Two look-ahead sensors hang under the tip of a narrow circuit board at the very front of a racing robot. The board is 14 mm wide, runs level, and its underside must stay 5.8 mm above the track. A runner is wanted under each long edge at the tip, so two per car and two a year. At least 10 mm must stay free between them for the sensors, which also need shade from lamps at the sides. The nose presses on the track with only about 0.07 N, rising to an estimated 0.19 N at the foot of a ramp, and crosses panel joints at 4 m/s.

With so little force, strength hardly matters; width, height and a sole that cannot catch do.

Each runner is a blade 1.4 mm thick, which leaves 11.2 mm between the pair for the sensors. It stands 5.8 mm high and 17.5 mm long, so it also works as a side wall that keeps stray light out.

The sole rises forward at 7° from a rear radius of 1.5 mm. The tip is about 2 mm clear of the track, and a joint lifts the nose gently instead of stopping it.

I print the blades in PA12 powder, which slides well and needs no tool for two small pieces. The flat top is the glue face, 17.5 × 1.4 mm. That is narrow, but ample for a fifth of a newton, and it needs no holes in the board.

CAD program (build123d, mm):

```python
"""Nose skid. One under each edge of the nose board's tip keeps the sensors off the track and shades them. Origin on the floor."""

import math
from build123d import *

HINGE_X = -33
HINGE_Z = 20
ARM_SLOPE = 4
ARM_RISE = 8.3
BOARD_EDGE = -255
PCB_T = 1.6
SKI_ANGLE = 7
SKI_L = 16
SKI_R = 1.5
CLAMP_L = 12
CLAMP_X = -37
CARRIER_FOOT = 13
CARRIER_R = 10
CARRIER_T = 0.6  # thickness of the springy strip that carries the nose board
CARRIER_X = CLAMP_X + CLAMP_L / 2
NOSE_SKID_W = 1.4
ARM = Pos(HINGE_X, 0, HINGE_Z) * Rot(0, -ARM_SLOPE, 0)
SENSOR = ARM * Pos(BOARD_EDGE, 0, ARM_RISE)  # on the top face of the wider sensor board behind the nose board
CARRIER = SENSOR * Pos(CARRIER_X, 0, 0)
NOSE = CARRIER * Pos(-CARRIER_FOOT, 0, CARRIER_R + CARRIER_T) * Rot(0, ARM_SLOPE, 0) * Pos(0, 0, -CARRIER_R - CARRIER_T)


def ski_outline(height):
    """Side view of a runner that stands on the floor. Origin on the floor under its tip."""
    with BuildSketch(mode=Mode.PRIVATE) as outline:
        with BuildLine():
            heel = CenterArc((SKI_L, SKI_R), SKI_R, 270 - SKI_ANGLE, 90 + SKI_ANGLE)
            sole = PolarLine(heel @ 0, (heel @ 0).X / math.cos(math.radians(SKI_ANGLE)), 180 - SKI_ANGLE)
            Polyline(sole @ 1, (0, height), (SKI_L + SKI_R, height), heel @ 1)
        make_face()
        fillet(outline.vertices().group_by(Axis.X)[0].sort_by(Axis.Y)[0], SKI_R)
    return outline.sketch


runner = ski_outline(NOSE.position.Z - PCB_T)
with BuildPart() as skid:
    with BuildSketch(Plane.XZ):
        add(runner)
    extrude(amount=NOSE_SKID_W / 2, both=True)

result = skid.part
```
